This is the fixed part of a pneumatic slide: it guides two moving shafts and holds the cylinder. Lengths run back from the front face, widths from the centre line.

- Shafts: 25 mm, at ±72.5 mm, mid-height. Each runs in two ball bushes 25 x 40 x 58, closed at both ends by a 4 mm wiper and a DIN 472 40 x 1.75 circlip, its outer face 4 mm inside the body.
- Cylinder: ISO 15552, 50 mm bore, head about 65 mm square, seated at 116 mm; 40 mm pilot, four M8 x 120 screws on a 46.5 mm square.
- Stops: 48 mm pads land around the shafts at 200 mm, 3 kN each. A steel strike ring, 4 mm thick, is pressed into each rear shaft bore down to the circlip; it lies flush and carries the inner part of the pad.
- Tool plate: comes to 3 mm from the front face, so the heads of the cylinder screws must lie below that face.
- Frame: M12 from above or M16 from below, at 25 and 80.5 mm, ±40.5 mm; 6 mm dowels underneath at 52.75 mm, ±40.5 mm.
- Absorber brackets on top: M8 pairs, 35.5 mm apart across the body, one centred over the -72.5 mm shaft at 12 mm, the other over the +72.5 mm shaft at 188 mm.
- Front bush load: 910 N.
- Room: 240 x 80 mm.
- Quantity: 600 a year, in oil mist.

The bores and outline are constant along the length, so at 600 a year I use an aluminium 6061-T6 extrusion, sawn, milled, honed and anodised. It is 216 x 72 mm and 200 mm long.

A notch 88 mm wide and 84 mm deep puts the cylinder seat at 116 mm, while the legs beside it carry the bushes over the full length. That leaves 8.5 mm between notch and shaft bore, and 7.25 mm at the circlip groove. The pad's edge, 48.5 mm from the centre line, stays on the leg.

Each shaft has one 40 mm H7 bore right through, so its two bushes line up. The centre bore is 40 mm as well and takes the cylinder's pilot. Circlip grooves are 42.5 mm in diameter and 1.85 mm wide.

The frame holes are 14 mm. That clears an M12 screw from above and is the tap drill for M16, so the same four holes are threaded 28 mm deep from below. Counterbores 13 mm deep sink the M12 heads.

CAD program (CadQuery, mm):

```python
"""Body."""

import math
import cadquery as cq

SHAFT_PITCH = 145
EDGE = 0.5  # broken edges, and the mouths of holes
DRILL_POINT = 140
PITCH = {6: 1, 8: 1.25, 10: 1.5, 12: 1.75, 16: 2}
TAP_DRILL = {6: 5, 8: 6.8, 10: 8.5, 12: 10.2, 16: 14}
CLEARANCE = {6: 6.6, 8: 9, 12: 13.5}
COUNTERBORE = {6: 11, 8: 15, 12: 20}
RUN_OUT = 3  # pitches of drilled hole under a blind thread
BODY_L, BODY_W, BODY_H = 200, 216, 72
NOTCH_L, NOTCH_W, NOTCH_R = 84, 88, 5
BRIDGE_L = BODY_L - NOTCH_L
CHANNEL_W = 16
TOP_CHANNEL_DEPTH = 0.5  # the same in the underside
SIDE_CHANNEL_DEPTH = 1
BORE_D = 40  # H7: a push fit for the ball bushes, and the pilot for the d11 collar of the ISO 15552 cylinder
BORE_LEAD = 0.8
MOUNT_M = 12  # bolted down from above
MOUNT_FRONT, MOUNT_ALONG, MOUNT_ACROSS = 25, 55.5, 81
MOUNT_SINK = 13
UNDER_M, UNDER_DEPTH = 16, 28  # the same holes are tapped from below
DOWEL_D, DOWEL_DEPTH, DOWEL_DRILL, DOWEL_DRILLED = 6, 10, 5.8, 12  # H7, in the underside
BRACKET_M, BRACKET_DEPTH = 8, 12  # for shock absorber brackets, one pair at each end
BRACKET_END, BRACKET_PITCH = 12, 35.5
CYLINDER_SQUARE = 46.5
CYLINDER_M = 8
CYLINDER_SINK = 9
STRIKE_T = 4
CLIP_T = 1.75
CLIP_GROOVE_D, CLIP_GROOVE_W = 42.5, 1.85
CLIP_DEPTH = STRIKE_T + CLIP_T  # to the groove's inner wall
SIDES = (-1, 1)
SHAFTS = [(side * SHAFT_PITCH / 2, 0) for side in SIDES]
BORES = [SHAFTS[0], (0, 0), SHAFTS[1]]
CYLINDER_HOLES = [(a * CYLINDER_SQUARE / 2, b * CYLINDER_SQUARE / 2) for a in SIDES for b in SIDES]
MOUNT_HOLES = [(-MOUNT_FRONT - row * MOUNT_ALONG, side * MOUNT_ACROSS / 2) for row in (0, 1) for side in SIDES]
BODY_DOWELS = [(-MOUNT_FRONT - MOUNT_ALONG / 2, side * MOUNT_ACROSS / 2) for side in SIDES]
BRACKET_HOLES = [(x, y + side * BRACKET_PITCH / 2) for x, (y, _) in zip((-BRACKET_END, BRACKET_END - BODY_L), SHAFTS) for side in SIDES]
FRONT = cq.Plane.named("YZ")
TOP = cq.Plane((0, 0, BODY_H / 2), (1, 0, 0), (0, 0, 1))
UNDERSIDE = cq.Plane((0, 0, -BODY_H / 2), (1, 0, 0), (0, 0, -1))


def point_length(d):
    return d / 2 / math.tan(math.radians(DRILL_POINT / 2))


def drilled_depth(depth, pitch):
    return depth + RUN_OUT * pitch


def sunk(*steps, point=0):
    """A hole with a 45 degree lead-in, stepped down through pairs of diameter and depth."""
    outline = [(0, 0), (steps[0][0] / 2 + EDGE, 0)]
    top = -EDGE
    for d, depth in steps:
        outline += [(d / 2, top), (d / 2, -depth)]
        top = -depth
    outline.append((0, top - point))
    return cq.Workplane("XZ").polyline(outline).close().revolve(360, (0, 0), (0, 1)).val()


def tapped(m, depth):
    """A blind thread with its run-out and lead-in."""
    drill = TAP_DRILL[m]
    return sunk((m, depth), (drill, drilled_depth(depth, PITCH[m])), point=point_length(drill))


def counterbored(m, sink, through, d=None):
    """A seat for a socket cap screw."""
    return sunk((COUNTERBORE[m], sink), (d or CLEARANCE[m], through))


def dowel_hole():
    return sunk((DOWEL_D, DOWEL_DEPTH), (DOWEL_DRILL, DOWEL_DRILLED), point=point_length(DOWEL_DRILL))


def holes(plane, points, hole):
    """The same hole at each point of a face."""
    return cq.Workplane(plane).pushPoints(points).eachpoint(lambda loc: hole.moved(loc), True)


def channel(depth):
    """The section of a channel with 45 degree flanks, mirrored about the face that it lies in."""
    lip, floor = CHANNEL_W / 2, CHANNEL_W / 2 - depth
    return [(-lip, 0), (-floor, -depth), (floor, -depth), (lip, 0), (floor, depth), (-floor, depth), (-lip, 0)]


profile = (
    cq.Sketch()
    .rect(BODY_W, BODY_H)
    .vertices()
    .chamfer(EDGE)
    .reset()
    .push([(y, side * BODY_H / 2) for y, _ in BORES for side in SIDES])
    .polygon(channel(TOP_CHANNEL_DEPTH), mode="s")
    .reset()
    .push([(side * BODY_W / 2, 0) for side in SIDES])
    .polygon(channel(SIDE_CHANNEL_DEPTH), angle=90, mode="s")
    .reset()
    .push(BORES)
    .circle(BORE_D / 2, mode="s")
    .reset()
)

# the notch takes the cylinder's head
notch = (
    cq.Workplane("XY")
    .box(2 * NOTCH_L, NOTCH_W, 2 * BODY_H)
    .edges("|Z")
    .fillet(NOTCH_R)
    .translate((-BODY_L, 0, 0))
)

body = (
    cq.Workplane("YZ")
    .placeSketch(profile)
    .extrude(-BODY_L)
    .cut(notch)
    .edges(cq.selectors.RadiusNthSelector(-1))  # the mouths of the bores
    .chamfer(BORE_LEAD)
)

for x in (-CLIP_DEPTH, CLIP_DEPTH - CLIP_GROOVE_W - BODY_L):
    body = body.cut(
        cq.Workplane("YZ", origin=(x, 0, 0))
        .pushPoints(SHAFTS)
        .circle(CLIP_GROOVE_D / 2)
        .extrude(CLIP_GROOVE_W)
    )

body = (
    body
    .cut(holes(FRONT, CYLINDER_HOLES, counterbored(CYLINDER_M, CYLINDER_SINK, BRIDGE_L)))
    .cut(holes(TOP, MOUNT_HOLES, counterbored(MOUNT_M, MOUNT_SINK, BODY_H, TAP_DRILL[UNDER_M])))
    .cut(holes(TOP, BRACKET_HOLES, tapped(BRACKET_M, BRACKET_DEPTH)))
    .cut(holes(UNDERSIDE, MOUNT_HOLES, sunk((UNDER_M, UNDER_DEPTH))))
    .cut(holes(UNDERSIDE, BODY_DOWELS, dowel_hole()))
)

result = body
```
